- Joins a palletizing arm's pitch drive to the gear housing that carries the tool. It always stays upright.
- Datum: pitch axis at the reducer's mounting face; x forward, y toward the motor, z up.
- Reducer: spigot 170, flange 205, twelve M8 on 188. Its gears reach 48 mm in and run in oil.
- Motor: face at y = 103, spigot 80 × 8, four M10 on 135, body 126 square.
- Gear housing: level face at z = −140, centred on x = 88, y = 78. Four M12 at 70 (x) × 104 (y); two 10 mm dowels at ±35 in x.
- Two stop buffers, 28 × 40 with M6 screws, at radius 123, y = −18. Their striking faces lie 8° above and 66° below forward.
- Gauge cartridge M12x1 at x = −133, its collar at y = 99.
- Loads: drive peak 2.4 kN m; 50 kN on a buffer in a crash.
- 1,000 a year, in dusty halls.

The housing must hold reducer and motor on one axis, keep oil in and stay light at the arm's end. It is a cored casting in A356, with 2° draft.

One core runs from the reducer's side to the motor's. This lets the motor seat be bored through the gear room in the same set-up as the reducer seat, so the two are coaxial. The ring runs on past the motor's face to shield the motor's front, with a wall of about 20 mm.

Below, the body narrows to a milled foot. At the drive's peak, 2.4 kN m over 70 mm puts about 17 kN on each M12. In a crash, 50 kN at 123 mm is 6.2 kN m, which puts up to 44 kN on each. So the threads are 27 mm deep in the aluminium: at 120 MPa in shear, the 23 mm that the screws engage hold about 90 kN. The dowel holes are reamed to slip.

The two buffers share one cast dog. Their faces are 159 mm apart along the arc; less two buffers, about 80 mm of metal stands behind them. A sump at the bottom leads to the drain plug, and the filler is level with the axis.

CAD program (FreeCAD, mm):

```python
"""Wrist housing. The origin lies on the pitch axis, A5, in the robot's middle plane; X points backward, Y away from the motor, Z up.
The reducer's mounting face, the brief's datum, is at Y = -57."""

import math
import FreeCAD as App
import Part
from FreeCAD import Vector

FOREARM_UP, FOREARM_DOWN = 66, 112  # how far A5 keeps the flange level, for a working volume of 77.9 m3
TIP_FACE = -25  # the output face of A5's reducer, along Y from the middle plane
DRAFT = 2
SLOPE = math.tan(math.radians(DRAFT))


def polar(radius, angle):
    return (radius * math.cos(math.radians(angle)), radius * math.sin(math.radians(angle)))


def ring_of(diameter, count, first=0):
    return tuple(polar(diameter / 2, first + 360 * k / count) for k in range(count))


def corners(x, y, centre=(0, 0)):
    return tuple((centre[0] + i * x / 2, centre[1] + j * y / 2) for i, j in ((1, 1), (-1, 1), (-1, -1), (1, -1)))


def pos(x, y, z=0):
    return App.Placement(Vector(x, y, z), App.Rotation())


def tilted(angle):
    return App.Placement(Vector(0, 0, 0), App.Rotation(Vector(1, 0, 0), angle))


def up(z):
    return pos(0, 0, z)


def down(z):
    return up(z) * tilted(180)


def spun(angle):
    return App.Placement(Vector(0, 0, 0), App.Rotation(Vector(0, 0, 1), angle))


def placed(at, shape):
    return shape.transformed(at.toMatrix())


SIDE = tilted(90)  # X and Y are the robot's x and z
A5_PLANE = SIDE * App.Placement(Vector(0, 0, 0), App.Rotation(Vector(0, 1, 0), 180))  # X points forward


def outline(points, inset=0, z=0):
    """A wire through (x, y) or (x, y, corner radius), or this far inside it."""
    area = sum(a[0] * b[1] - b[0] * a[1] for a, b in zip(points, points[1:] + points[:1]))
    if area < 0:
        points = points[::-1]
    flat = [Vector(p[0], p[1], z) for p in points]
    bends = []
    for k, (x, y, *radius) in enumerate(points):
        before = (flat[k] - flat[k - 1]).normalize()
        after = (flat[(k + 1) % len(flat)] - flat[k]).normalize()
        half_turn = before.getAngle(after) / 2
        inward = (after - before).normalize()
        side = 1 if before.cross(after).z > 0 else -1
        corner = flat[k] + inward * (side * inset / math.cos(half_turn))
        r = radius[0] - side * inset if radius else 0
        reach = r * math.tan(half_turn)
        bends.append((r, corner - before * reach, corner + inward * (r / math.cos(half_turn) - r), corner + after * reach))
    edges = []
    for (r, start, middle, end), following in zip(bends, bends[1:] + bends[:1]):
        if r:
            edges.append(Part.Arc(start, middle, end).toShape())
        edges.append(Part.LineSegment(end, following[1]).toShape())
    return Part.Wire(edges)


def turned(*profile):
    """A solid of revolution about Z through (radius, z) or (radius, z, corner radius)."""
    face = placed(tilted(90), Part.Face(outline(profile)))
    return face.revolve(Vector(0, 0, 0), Vector(0, 0, 1), 360)


def block(points, z0, z1, edge=0, taper=True):
    """An outline drawn from z0 to z1 with draft, its far edges rounded."""
    base = outline(points, z=z0)
    if taper:
        part = Part.makeLoft([base, outline(points, abs(z1 - z0) * SLOPE, z1)], True, True)
    else:
        part = Part.Face(base).extrude(Vector(0, 0, z1 - z0))
    if edge:
        part = part.makeFillet(edge, [e for e in part.Edges if abs(e.CenterOfMass.z - z1) < 1e-3])
    return part


def both_ways(points, parting, z0, z1, edge=3):
    """An outline drawn from the parting to either side."""
    return [block(points, parting, z0, edge), block(points, parting, z1, edge)]


def boss(radius, z0, z1, edge=3):
    """A round boss with draft that has this radius at z1."""
    return turned((0, z0), (radius + abs(z1 - z0) * SLOPE, z0), (radius, z1, edge), (0, z1))


def rounded_box(x, y, radius, centre=(0, 0)):
    return tuple((*p, radius) for p in corners(x, y, centre))


STOCK = 4  # left on a cast face that is machined
LEAD = 1  # chamfer at the mouth of a seat
REAM_OFF = 0.03  # a dowel's hole is reamed so much under size where it grips, and over where it slips
PITCH = {6: 1, 8: 1.25, 10: 1.5, 12: 1.75}
DRILL_POINT = 0.3  # of the diameter, at 118 degrees


def pad(at, length, width, top, radius=12):
    return [placed(at, block(rounded_box(length, width, radius), 0, top + 1, taper=False))]


def seat(at, d, floor, top, inner, fit=False):
    r = d / 2
    rim = ((r, top - LEAD), (r + LEAD + 0.5, top + 0.5)) if fit else ((r, top + 0.5),)
    return [placed(at, turned((inner / 2, floor), (r, floor), *rim, (inner / 2, top + 0.5)))]


def mouth(at, d):
    """The lead-in of a seat that was cut from its other end."""
    r = d / 2
    return [placed(at, turned((0, -2 * LEAD), (r - LEAD, -2 * LEAD), (r + LEAD, 0), (0, 0)))]


def drilled(at, points, d, depth):
    hole = turned((0, -depth - DRILL_POINT * d), (d / 2, -depth), (d / 2, 0), (0, 0))
    return [placed(at * pos(*point), hole) for point in points]


def tapped(at, points, size, thread, depth=None, pitch=None):
    pitch = pitch or PITCH[size]
    depth = depth or thread + 3 * pitch
    d = size - pitch
    hole = turned((0, -depth - DRILL_POINT * d), (d / 2, -depth), (d / 2, -thread), (size / 2, -thread), (size / 2, 0), (0, 0))
    return [placed(at * pos(*point), hole) for point in points]


def spotted(at, d, height):
    """A spot face or counterbore whose floor lies in the frame."""
    return [placed(at, Part.makeCylinder(d / 2, height))]


# AC servo motor 126 mm, 400 V, 9 N m and 7.8 A at standstill, 4800 rpm, 24 V brake, resolver, oil-tight drive end
MOTOR_CORNER, MOTOR_PCD, MOTOR_SCREW, MOTOR_SPIGOT, MOTOR_WALL = 79, 135, 10, 80, 34

# cycloidal reducer 205, 123 to 1, 1.2 kN m
GEAR_D, GEAR_LENGTH, GEAR_FLANGE, GEAR_FLANGE_FACE = 170, 66, 205, 32
CASE_PCD, CASE_COUNT, CASE_SCREW = 188, 12, 8
GEAR_WIDTH = 12
DOWEL = 10

PINION_WIDTH, PINION_NOSE = 14, 68  # nose: from the motor's flange

# From the output face to the motor's flange, so that the pinion lies level with what it drives.
MOTOR_HEIGHT = (2 * (GEAR_LENGTH + 2) + GEAR_WIDTH - PINION_WIDTH) / 2 + PINION_NOSE
MOTOR_SEAT = 17  # its length, where it lies on the reducer's axis
SEAT_DEPTH = 3 * CASE_SCREW


def chamber():
    """The cored room for a reducer, from its seat to the motor."""
    r, face = GEAR_D / 2, GEAR_FLANGE_FACE
    top, neck = MOTOR_HEIGHT, MOTOR_SPIGOT / 2 - STOCK
    return turned((0, face - 2 * STOCK), (r - STOCK, face - 2 * STOCK), (r - STOCK, face + SEAT_DEPTH - 7), (r + 2, face + SEAT_DEPTH),
                  (r + 2, top - MOTOR_WALL, 6), (neck + 13, top - MOTOR_WALL, 4), (neck + 12, top - MOTOR_SEAT, 3),
                  (neck, top - MOTOR_SEAT), (neck, top + 2 * STOCK), (0, top + 2 * STOCK))


def oil_port(at, points, size, depth):
    return tapped(at, points, size, 10, depth, 1)


BUFFER_LENGTH, BUFFER_SCREW = 40, 6
STOP_RADIUS, STOP_LEVEL, STOP_FACE = 123, -39, 28  # the buffer's middle, from the joint's axis and along it; the width of the dogs
OVERRUN = 2  # degrees from the end of the controller's range to the buffer


def dog(parting, angles, root, behind, clear_from):
    """Fills the arc between two angles, less a buffer's length at each seat, from the radius root outward.
    behind: where it ends on the parting's other side; clear_from: the level from which it keeps clear of the reducer."""
    half = STOP_FACE / 2
    top, lean = STOP_LEVEL + half - 1, (STOP_LEVEL - parting) * SLOPE
    outer, sweep = STOP_RADIUS + half + lean + 1, angles[1] - angles[0]
    sides = []
    for angle, hand in zip(angles, (-1, 1)):
        ends = [spun(angle).multVec(Vector(r, hand * (lean - BUFFER_LENGTH), 0)) for r in (root, outer)]
        sides.append([(p.x, p.y, lean + 3) for p in ends])
    first, last = sides
    # a gable, so that both buffers have metal straight behind them
    crown = (*polar(outer / math.cos(math.radians(sweep / 2)), angles[0] + sweep / 2), 30)
    points = (*first, crown, *last[::-1])
    part = block(points, parting, top, 1.5).fuse(block(points, parting, behind, 1.5)).removeSplitter()
    inner, end = STOP_RADIUS - half - 1, top + 1
    room = turned((0, clear_from), (inner, clear_from), (inner + (end - clear_from) * SLOPE, end), (0, end))
    return part.cut(placed(spun(angles[0] - 90), room))


def buffer_seat(angle, hand):
    """The seat of a buffer whose face lies on this radius and looks this way round; the seat leans by the draft."""
    return spun(angle) * pos(STOP_RADIUS, -hand * BUFFER_LENGTH, STOP_LEVEL) * tilted(-hand * (90 - DRAFT))


CARTRIDGE, CARTRIDGE_THREAD, CARTRIDGE_REACH = 12, 14, 56  # its fine thread, how long that is, and the way from its collar to the land round the notch


def lug(root, tip, radius):
    """The outline of a lug that stands out from a barrel and ends round about the radius tip."""
    return ((root, -radius * 1.7, 6), (tip + radius, -radius * 0.9, radius * 0.9), (tip + radius, radius * 0.9, radius * 0.9), (root, radius * 1.7, 6))


A5_LAND, A5_FEELER = (122, 226), 133  # the angles about A5 that the forearm's stop dog fills, from the forearm's own direction; the radius of the forearm's mastering notch
TIP_NOTCH = -100
A5_AT = SIDE * up(-TIP_FACE) * spun(90)
A5_MOTOR = A5_AT * up(MOTOR_HEIGHT)
A5_FACE, WRIST_PARTING, WRIST_NEAR = GEAR_FLANGE_FACE - TIP_FACE, 120, 216
WRIST_JOINT = -140
WRIST_OUTLINE = ((110, 110, 108), (-86, 110, 108), (-150, WRIST_JOINT - 5.5, 10), (-34, WRIST_JOINT - 5.5, 20), (110, -64, 108))
WRIST_FOOT = pos(-88, -135, WRIST_JOINT) * down(0)
WRIST_DOWELS = ((-35, 0), (35, 0))
WRIST_CARTRIDGE = SIDE * pos(A5_FEELER, 0, CARTRIDGE_REACH - TIP_NOTCH)
WRIST_DOG = (A5_LAND[1] + FOREARM_UP + OVERRUN - 360, A5_LAND[0] - FOREARM_DOWN - OVERRUN)  # over both buffers
BUFFER_SEATS = [A5_PLANE * buffer_seat(angle, hand) for angle, hand in zip(WRIST_DOG, (-1, 1))]
WRIST_DRILLED = [tapped(at, ((0, 0),), BUFFER_SCREW, 18) for at in BUFFER_SEATS]
REDUCER_FACE = A5_AT * down(GEAR_FLANGE_FACE)
DRAIN_PLUG = SIDE * pos(-16, -112, WRIST_NEAR - 3)
WRIST_FAR = [
    seat(REDUCER_FACE, GEAR_FLANGE + 7, 0, STOCK, GEAR_D - 20),
    seat(REDUCER_FACE, GEAR_D, -SEAT_DEPTH, 0, GEAR_D - 12, True),
    tapped(REDUCER_FACE, ring_of(CASE_PCD, CASE_COUNT, 180 / CASE_COUNT), CASE_SCREW, 1.75 * CASE_SCREW + 5),
    # The motor's seat, cut through the gear room in one set-up with the reducer's.
    seat(A5_MOTOR * down(-MOTOR_SEAT), MOTOR_SPIGOT, -MOTOR_SEAT - STOCK - 1, 0, MOTOR_SPIGOT - 12, True),
]
WRIST_NEAR_SIDE = [
    seat(A5_MOTOR, 2 * MOTOR_CORNER + 4, 0, STOCK + 1, MOTOR_SPIGOT - 12),
    mouth(A5_MOTOR, MOTOR_SPIGOT),
    tapped(A5_MOTOR, ring_of(MOTOR_PCD, 4, 45), MOTOR_SCREW, MOTOR_SCREW + 14),
    spotted(DRAIN_PLUG, 18, 4),
    oil_port(A5_MOTOR, ((0, -72),), 10, MOTOR_WALL + 2),
    oil_port(DRAIN_PLUG, ((0, 0),), 10, 96),
    spotted(WRIST_CARTRIDGE, 26, 3),
    tapped(WRIST_CARTRIDGE, ((0, 0),), CARTRIDGE, CARTRIDGE_THREAD + 3, CARTRIDGE_REACH, 1),  # It goes right through.
]
WRIST_BELOW = [
    pad(WRIST_FOOT * pos(10, 0), 180, 190, 8),
    tapped(WRIST_FOOT, corners(70, 104), 12, 27),
    drilled(WRIST_FOOT, WRIST_DOWELS, DOWEL + REAM_OFF, 13),
]


def wrist_outside():
    body = [placed(SIDE, s) for s in both_ways(WRIST_OUTLINE, WRIST_PARTING, A5_FACE + 1, WRIST_NEAR, 5)]
    rim = placed(SIDE * spun(45), boss(GEAR_FLANGE / 2 + 1.5, A5_FACE + 14, A5_FACE - STOCK, 2))
    stop = placed(A5_PLANE, dog(-WRIST_PARTING, WRIST_DOG, 95, -WRIST_PARTING - 8, -A5_FACE - 3))
    lugs = [placed(SIDE, s) for s in both_ways(lug(92, 130, 28), WRIST_PARTING, 106, 3 - WRIST_CARTRIDGE.Base.y)]
    return body[0].multiFuse([body[1], rim, stop, *lugs]).removeSplitter()


def wrist_rooms():
    gear_room = placed(A5_AT, chamber())
    motor_room = placed(A5_MOTOR, turned((0, STOCK), (84, STOCK, 3), (87, 70), (0, 70)))
    sump = placed(SIDE, block(((1, -66), (-96, -66), (-96, -98), (-33, -98, 6), (-33, -122, 14), (1, -122, 14)), 94, 146, taper=False))
    pocket = placed(SIDE, block(rounded_box(44, 44, 16, (-98, -79)), 82, 198, 6, taper=False))
    return gear_room.multiFuse([motor_room, sump, pocket]).removeSplitter()


wrist = wrist_outside().cut(wrist_rooms())
for tools in (*WRIST_FAR, *WRIST_NEAR_SIDE, *WRIST_BELOW, *WRIST_DRILLED):
    wrist = wrist.cut(tools)
for at in BUFFER_SEATS:  # their mouths in the drafted seats
    wrist = wrist.cut(placed(at, Part.makeCylinder(BUFFER_SCREW / 2, 2, Vector(0, 0, -1))))

result = wrist.removeSplitter()
Part.show(result)
```
